A 36 kg battery, 276 mm wide with a flat steel underside, is drawn out of the end of a robot onto a trolley. On its way it crosses a painted steel bridge whose top lies 10 mm below the floor of the battery bay. We need something on the bridge that carries the battery across level.

Measured from the end of the bay floor, the bridge runs from 4 to 166 mm. It is 10 mm thick and can be tapped. The supports are to be centred 90 mm either side of the middle.

At worst the whole weight rests on the two of them. One person pulls by hand, a few times a year. Grease and loose particles aren't allowed. We need 300 a year.

Acetal slides dry on steel and spares the paint, so two strips of it do the job without rollers or grease. Each carries 36 × 9.81 / 2 = 177 N. With friction of about 0.2 the battery needs a pull of some 70 N.

The height is given: 10 mm brings the top level with the bay floor. That is also a stock sheet, so the strip is laser-cut and only the countersinks and the ramps are worked afterwards. It is 160 mm long, nearly the whole bridge, and 30 mm wide.

Two M4 countersunk screws hold it, 20 mm from the ends. Their heads lie 1 mm below the surface, so the battery can't catch on them as the plastic wears.

The top has a ramp at each end, 10 mm long and 2 mm deep, which stops 4.5 mm short of the countersink. The trolley may therefore stand up to 1.5 mm lower than the strips, or a little higher, when the battery goes back in.

On the way out, the battery's steel edge meets the strips' inner ends. Acetal sheet comes some tenths of a millimetre over its nominal thickness, and the welded frame adds its own error, which can be a millimetre. On a square end the edge would catch and shave off particles; the ramp lifts it over the step. If a strip lies lower than the bay floor, it is shimmed up level under its whole length when it is fitted, or the floor's edge stops the battery on its way back.

The model, in build123d:

```python
"""Battery runner.

x runs outward from the robot's middle, and the bay floor ends at x = 284; z is the height above the ground.
The strip is drawn on the middle line, y = 0; one is fitted 90 either side of it.
"""

from build123d import *

CLEAR = {2: 2.4, 2.5: 2.9, 3: 3.4, 4: 4.5, 5: 5.5, 6: 6.6, 8: 9, 10: 11}
SINK = 2.24  # countersunk head, times the thread
BAY_Z, BAY_T = 123, 5  # floor of the battery bay
RUNNER_W = 30
RUNNER_X = (290, 450)
RUNNER_SCREW_X = (310, 430)
RAMP_L, RAMP_H = 10, 2  # at both ends of the top, to lift the battery's edge onto the strip
CASTOR_H = 108
BRIDGE_T = 10


def block(x, y, z, mode=Mode.ADD):
    """A box between two values on each axis."""
    with Locations(tuple(sum(span) / 2 for span in (x, y, z))):
        Box(*(abs(b - a) for a, b in (x, y, z)), mode=mode)


def sunk(places, m, depth, below=0):
    """Clearance holes for countersunk screws whose heads lie so far below the face."""
    with Locations(*places):
        CounterSinkHole(CLEAR[m] / 2, SINK * m / 2 + below, depth, 90)


def span(size, about=0):
    return about - size / 2, about + size / 2


BRIDGE_TOP, BAY_TOP = CASTOR_H + BRIDGE_T, BAY_Z + BAY_T


def runner_screws(z):
    return [Pos(x, 0, z) for x in RUNNER_SCREW_X]


with BuildPart() as runner:
    block(RUNNER_X, span(RUNNER_W), (BRIDGE_TOP, BAY_TOP))
    with BuildSketch(Plane.XZ):  # the ramps
        for end, way in zip(RUNNER_X, (1, -1)):
            Polygon((end, BAY_TOP), (end + way * RAMP_L, BAY_TOP), (end, BAY_TOP - RAMP_H), align=None)
    extrude(amount=RUNNER_W, both=True, mode=Mode.SUBTRACT)
    sunk(runner_screws(BAY_TOP), 4, BAY_TOP - BRIDGE_TOP, below=1)

result = runner.part
```
